- One of two side housings of a robot wrist. It supports the end of a gear shaft on the bend axis and encloses its gears. 300 a year.
- Distances along the bend axis count from the wrist centre, in mm.
- Foot: seats on a flat face 35 behind the bend axis, 74 wide. M4 screws at 31, 29 to each side; 3 mm dowels at 19, 29 to each side.
- Moving carrier: fills the slot up to 12, and the slot must stay closed to dust.
- Bevel wheel on the bend axis: 67.8 diameter, ends at 29.5. Its hub: 48 diameter, ends at 33.5.
- Bevel pinion: about 9 across, enters through the foot with its axis at 16.8.
- Bearing: 6 × 19 × 6, at 34 to 40, with a 22 × 1.5 flange on its inner side.
- The tool flange swings past 50 from the bend axis.
- Load: about 200 N at the bearing.

The gears suggest a cup that opens toward the carrier. Its inner face lies at 12.3 mm, a 0.3 mm gap that keeps grease in and most dust out. The gear room has a 34.4 mm radius, just clear of the wheel, and is 17.7 mm deep. With a 40 mm outer radius the wall is 5.6 mm thick and stays 10 mm inside the swinging flange.

Beyond the wheel, a 50 mm step gives the hub 1 mm all round. The end wall that remains is 4.5 mm thick and holds the bearing, whose flange rests against its inside and takes thrust outward.

The barrel narrows, then spreads into the 74 mm foot, so the screws stand wide apart. An 11 mm notch lets the pinion in. The cheek is milled from a 6061 block from both sides, drilled in its sole and anodised black. A 1 mm chamfer protects the outer rim.

The part in build123d (millimetres):

```python
"""Cross cheek."""

import math
from collections import namedtuple
from build123d import *

Bearing = namedtuple("Bearing", "bore od width flange_d flange_t flange_z", defaults=(0, 0, 0))
CUT = Mode.SUBTRACT
CENTRE = [(0, 0)]


def polar(radius, angle, about=(0, 0)):
    return (about[0] + radius * math.cos(math.radians(angle)), about[1] + radius * math.sin(math.radians(angle)))


EDGE = 0.3
DOWEL_FREE = 0.03
PITCH = {2: 0.4, 3: 0.5, 4: 0.7, 5: 0.8, 6: 1, 8: 1.25, 10: 1.5}
F626 = Bearing(6, 19, 6, 22, 1.5)
FOOT_Z = 35
FOOT_W = 74
CHEEK_SPOT, CHEEK_DOWEL = (29, 31), (29, 19)
CHEEK_R, CHEEK_IN, CHEEK_OUT, CHEEK_EDGE = 40, 12.3, 40, 1
CHEEK_ROOM_R = 34.4
CHEEK_ROOM_Z = 30
CROSS_HUB_D = 48


def steps(start, *runs):
    """Corners (radius, z) of a stepped diameter: each run is a diameter and the z at which it ends."""
    corners = []
    for d, end in runs:
        corners += [(d / 2, start), (d / 2, end)]
        start = end
    return corners


def outline(corners, radius=0):
    """A polygon, with rounded corners if a radius is given."""
    corners = list(corners)
    if sum(a[0] * b[1] - a[1] * b[0] for a, b in zip(corners, corners[1:] + corners)) < 0:
        corners.reverse()
    with BuildSketch() as shape:
        Polygon(*corners, align=None)
        if radius:
            fillet(shape.vertices(), radius)
    return shape.sketch


def oblong(x0, x1, y0, y1, radius=0):
    return outline([(x0, y0), (x1, y0), (x1, y1), (x0, y1)], radius)


def pad(centre, length, width, radius=0):
    return oblong(centre[0] - length / 2, centre[0] + length / 2, centre[1] - width / 2, centre[1] + width / 2, radius)


def prism(shape, z0, z1, mode=Mode.ADD, on=Plane.XY, draft=0, round_end=0):
    """Extrudes a sketch from z0 to z1; with draft it narrows that way, and round_end rounds the far edges."""
    way = on.z_dir * math.copysign(1, z1 - z0)
    with BuildPart() as body:
        for face in (on.offset(z0).location * shape).faces():
            extrude(face if face.normal_at().dot(way) > 0 else -face, abs(z1 - z0), taper=draft)
        if round_end:
            fillet(body.edges().group_by(Axis((0, 0, 0), way))[-1], round_end)
    add(body.part, mode=mode)


def turn(corners, spots=CENTRE, mode=Mode.ADD, on=Plane.XY, radius=0):
    """Revolves a half section about z at each spot."""
    with BuildPart() as body:
        revolve(Plane.XZ * outline(corners, radius), Axis.Z)
    add([on.location * Pos(*spot) * body.part for spot in spots], mode=mode)


def drill(spots, d, z0, z1, on=Plane.XY):
    turn(steps(z0, (d, z1)) + [(0, z1), (0, z0)], spots, CUT, on)


def seat(spots, d, mouth, end, on=Plane.XY, through=False):
    """A reamed or bored hole with a lead-in at its mouth, or at both ends."""
    lead = math.copysign(EDGE, end - mouth)
    far = [(d / 2, end - lead), (d / 2 + EDGE, end)] if through else [(d / 2, end)]
    turn([(0, mouth), (d / 2 + EDGE, mouth), (d / 2, mouth + lead), *far, (0, end)], spots, CUT, on)


def tap(spots, size, mouth, end, on=Plane.XY):
    """A blind thread, with its core hole two pitches deeper."""
    floor = end + math.copysign(2 * PITCH[size], end - mouth)
    turn(steps(mouth, (size, end), (round(size - PITCH[size], 2), floor)) + [(0, floor), (0, mouth)], spots, CUT, on)


CHEEK_SOLE = Plane((0, FOOT_Z, 0), x_dir=(1, 0, 0), z_dir=(0, -1, 0))


def cheek():
    """Half of the wrist's barrel: a cup on a waisted foot."""
    with BuildPart() as cup:
        with BuildSketch(mode=Mode.PRIVATE) as side:
            with BuildLine():
                waist, ankle = polar(CHEEK_R, 20), (FOOT_W / 2, FOOT_Z - 5)
                ThreePointArc((-waist[0], waist[1]), (0, -CHEEK_R), waist)
                flank = [TangentArc(waist, ankle, tangent=polar(1, 110)).edge(), Line(ankle, (FOOT_W / 2, FOOT_Z)).edge()]
                mirror(flank, Plane.YZ)
                Line((-FOOT_W / 2, FOOT_Z), (FOOT_W / 2, FOOT_Z))
            make_face()
        prism(side.sketch, CHEEK_IN, CHEEK_OUT)
        chamfer(cup.edges().group_by(Axis.Z)[-1], CHEEK_EDGE)
        drill(CENTRE, 2 * CHEEK_ROOM_R, CHEEK_IN, CHEEK_ROOM_Z)
        prism(pad((0, FOOT_Z), 11, 12), CHEEK_IN, CHEEK_ROOM_Z, CUT)  # way of the bevel pinion
        tap([(side * CHEEK_SPOT[0], CHEEK_SPOT[1]) for side in (-1, 1)], 4, 0, 9, CHEEK_SOLE)
        seat([(side * CHEEK_DOWEL[0], CHEEK_DOWEL[1]) for side in (-1, 1)], 3 + DOWEL_FREE, 0, 5, CHEEK_SOLE)
    return cup.part


floor = CHEEK_OUT - F626.width + F626.flange_t
with BuildPart() as cup:
    add(cheek())
    drill(CENTRE, CROSS_HUB_D + 2, CHEEK_ROOM_Z, floor)
    seat(CENTRE, F626.od, floor, CHEEK_OUT)

result = cup.part
```
